The sliding foot of a suction cup on a window-cleaning robot. Heights count from the glass.

- It rocks 4 degrees on the ball foot of a hollow stem: 15.9 mm across, centre 11 mm up. A restrictor, screwed into the stem from below, keeps it on the ball: its hexagon is 17 mm across flats and lies 3 to 6 mm up.
- It holds a foam ring, 146 mm mean diameter, 10 wide and 5 high, faced with 0.3 mm cloth. Only that may touch plain glass. The vacuum squeezes the foam by about 1 mm.
- A rubber diaphragm joins its top to a roof plate 24 mm up, and rolls on it between radii 56 and 72. Aluminium half rings with six M3 threads at radius 74.5 clamp its 1.2 mm lip, and should squeeze it by a sixth.
- Two M4 screws in the roof, 16.5 mm either side of the axis, are driven from below.
- The vacuum reaches 21 kPa and must act above the shoe too.
- It slides over bars 10 mm high, wet and gritty.
- 1,200 a year.

At 1,200 a year a mould pays. PA6 is tough enough to slide over bars for a long time, but it swells: by about 0.7% in ordinary air, and by 2% or more when soaked. Between the outer screws of a half ring, 129 mm apart, that is 0.9 to 2.6 mm. The aluminium doesn't follow and sunk screws have no play, so a PA6 shoe would warp. It is moulded in impact-modified PBT instead, which grows by about 0.1%, or 0.13 mm.

The shoe is a saucer of 186 mm with walls of about 2.5 mm, and it parts at its rim. Between the foam's groove and the ramp it is up to 4.5 mm thick. That ring cools last and can sink, so the mould's cooling runs close to it.

The foam lies in a groove 10.6 mm wide and 3.3 deep, which leaves the sole 2 mm clear of the glass, and about 1 mm once the vacuum squeezes the foam. Outside it the rim climbs at 35 degrees to 11.5 mm, or 10.5 under vacuum, so a 10 mm bar meets the slope and lifts the shoe.

Four 20 mm holes let the vacuum through, so the middle carries no pressure difference. Only the ring between the diaphragm's fold and the seal does: 21 kPa × π(73² − 64²) mm² = 81 N. Two holes, 9.0 mm at their narrow end, admit the roof's screws, whose heads are 7.6 mm, and their driver.

The socket has a radius of 8.1 mm, 0.15 more than the ball. Six bosses 1 mm high stop the clamps, so the 1.2 mm lip is squeezed by a sixth. Their screws are sunk from below and disappear under the foam.

The model, in CadQuery:

```python
"""Cup shoe. A saucer that rocks on its stem's ball. The seal lies in the groove under it, the diaphragm rolls on its top, and its rim is a ramp.
Moulded in impact-modified PBT, which hardly swells; the mould is cooled close to the thick ring between groove and ramp."""

import cadquery as cq

CLEAR = {3: 3.4, 4: 4.5, 5: 5.5, 6: 6.6, 8: 9}
SUNK = 2.24  # an ISO 10642 head, in diameters
CUP_D, SEAL_W, SEAL_H, FACING = 146, 10, 5, 0.3  # the seal's middle line, its foam and its cloth
SHOE_D, SHOE_SOLE, RAMP_TOP, BALL_Z = 186, 2, 11.5, 11  # only the seal touches the glass; the ramp climbs a 10 mm bar
CLAMP_R = 74.5
CLAMP_GAP = 1
CLAMP_BOSS = 6
GUIDE_SCREW = 16.5
STEM_D = 16
MOULD_WALL = 2.5


def outline(corners):
    """A sketch through corners (u, v) or (u, v, radius)."""
    points = [c[:2] for c in corners]
    shape = cq.Sketch().polygon(points + points[:1])
    for u, v, *radius in corners:
        if radius:
            shape = shape.reset().vertices(cq.selectors.NearestToPointSelector((u, v, 0))).fillet(radius[0])
    return shape.reset()


STEM_FOOT = 6
STEM_R = STEM_D / 2 - 0.05
SEAL_TOP = FACING + SEAL_H
SHOE_TOP = SEAL_TOP + MOULD_WALL

inner, outer, rim, t, hub = (CUP_D - SEAL_W) / 2 - FACING, (CUP_D + SEAL_W) / 2 + FACING, SHOE_D / 2, MOULD_WALL, STEM_FOOT + 1
groove = [(inner - 2, SEAL_TOP, 0.8), (inner - 1.6, SHOE_SOLE, 0.5), (inner - 0.1, SHOE_SOLE, 0.5), (inner, SEAL_TOP), (outer, SEAL_TOP), (outer + 0.1, SHOE_SOLE), (outer + 1.2, SHOE_SOLE)]
under = [(0, hub), (14, hub), (48, SEAL_TOP), *groove, (rim, RAMP_TOP)]
over = [(rim, RAMP_TOP + 1.5), (rim - 2.2, RAMP_TOP + 1.5), (outer + 5, SHOE_TOP, 2), (48, SHOE_TOP), (14, hub + t), (11.2, hub + t, 0.8), (11, BALL_Z), (0, BALL_Z)]

shoe = cq.Workplane("XZ").placeSketch(outline(under + over)).revolve(360, (0, 0), (0, 1))
shoe = shoe.cut(cq.Workplane("XY", origin=(0, 0, BALL_Z)).sphere(STEM_R + 0.15))

# for the air, and for the plate's screws
air = cq.Workplane("XY").polarArray(34, 45, 360, 4).eachpoint(cq.Solid.makeCone(10, 10.3, BALL_Z))
screws = cq.Workplane("XY").pushPoints([(0, -GUIDE_SCREW), (0, GUIDE_SCREW)]).eachpoint(cq.Solid.makeCone(4.3, 4.6, BALL_Z))
shoe = shoe.cut(air).cut(screws)

clamp_bosses = (
    cq.Workplane("XY", origin=(0, 0, SHOE_TOP))
    .polarArray(CLAMP_R, 30, 360, 6)
    .circle(CLAMP_BOSS / 2)
    .extrude(CLAMP_GAP)
)
shoe = shoe.union(clamp_bosses)

# clearance holes that take ISO 10642 heads, sunk from the groove
groove_roof = cq.Workplane(cq.Plane(origin=(0, 0, SEAL_TOP), xDir=(1, 0, 0), normal=(0, 0, -1)))
shoe = (
    shoe.copyWorkplane(groove_roof)
    .polarArray(CLAMP_R, 30, 360, 6)
    .cskHole(CLEAR[3], SUNK * 3, 90)
)

result = shoe
```
